A fast shaft in our clockwork carries a rubber governor with two shoes that fly outward. They need a fixed surface to rub on, and that is your part.

It mounts on the inner face of a steel frame plate 0.46 thick, around the shaft; measure from that face. The governor is 23.0 mm across at rest and lies between 1.7 and 7.5 from the plate, give or take 0.15 as its shaft floats endwise. The shoes should touch after moving out 0.5. The shaft is 2.6 in diameter there.

Another shaft passes 14.25 away, so stay within 12.9 radius. A steel finger comes to rest on the outside, between 2 and 5 from the plate, with up to 1 N, when the toy's flint is worn out.

At worst the shoes drag with 1.7 N mm at 1,850 rpm. It must stay dry inside. 50,000 a year.

The shoes rub all round on the inside, which makes this a shallow cup: 24 mm bore, 7.5 mm deep, drawn from 0.3 mm steel sheet. The depth just covers the governor's far end. When the shaft floats away from the plate, 0.15 mm of the shoes' 5.8 mm stands out, and the rest still rubs. Outside it is 24.6 mm, which leaves the passing shaft 0.6 mm.

The drag makes 0.0017 N m × 194 rad/s = 0.33 W at most, for the seconds that the toy runs, and the steel passes it on to the frame plate. The finger's 1 N lands mostly on the half next to the floor, where the cup is stiffer.

Two rivets of 1.6 mm hold the floor on the plate, 4.5 mm either side of the shaft. Their heads must stay under the spinning rubber. With the floor's 0.3 mm they reach about 1.3 mm from the plate, 0.4 mm short of it, and still 0.3 mm when the shaft floats toward the plate. The shaft has a 3.2 mm hole.

All three holes are pierced in the flat blank. They lie in the floor, where the metal doesn't flow during the draw. The inner corner has 1 mm radius.

CAD program (build123d, mm):

```python
"""Governor drum. Riveted to the frame plate round the governor's shaft"""

from build123d import *

BRAKE_BORE, BRAKE_H, BRAKE_T, BRAKE_R, BRAKE_HOLE = 24, 7.5, 0.3, 1, 3.2
RIVET_HOLE = 1.7
RIVET_R = 4.5
BOTTOM = (Align.CENTER, Align.CENTER, Align.MIN)


def drum_form(wall, height):
    with BuildPart() as form:
        with Locations((0, 0, wall)):
            Cylinder(BRAKE_BORE / 2 + BRAKE_T - wall, height - wall, align=BOTTOM)
        fillet(form.edges().group_by(Axis.Z)[0], BRAKE_R + BRAKE_T - wall)
    return form.part


with BuildPart() as drum:
    add(drum_form(0, BRAKE_H))
    add(drum_form(BRAKE_T, BRAKE_H + 1), mode=Mode.SUBTRACT)
    Hole(BRAKE_HOLE / 2)
    with PolarLocations(RIVET_R, 2, 90):
        Hole(RIVET_HOLE / 2)

result = drum.part
```
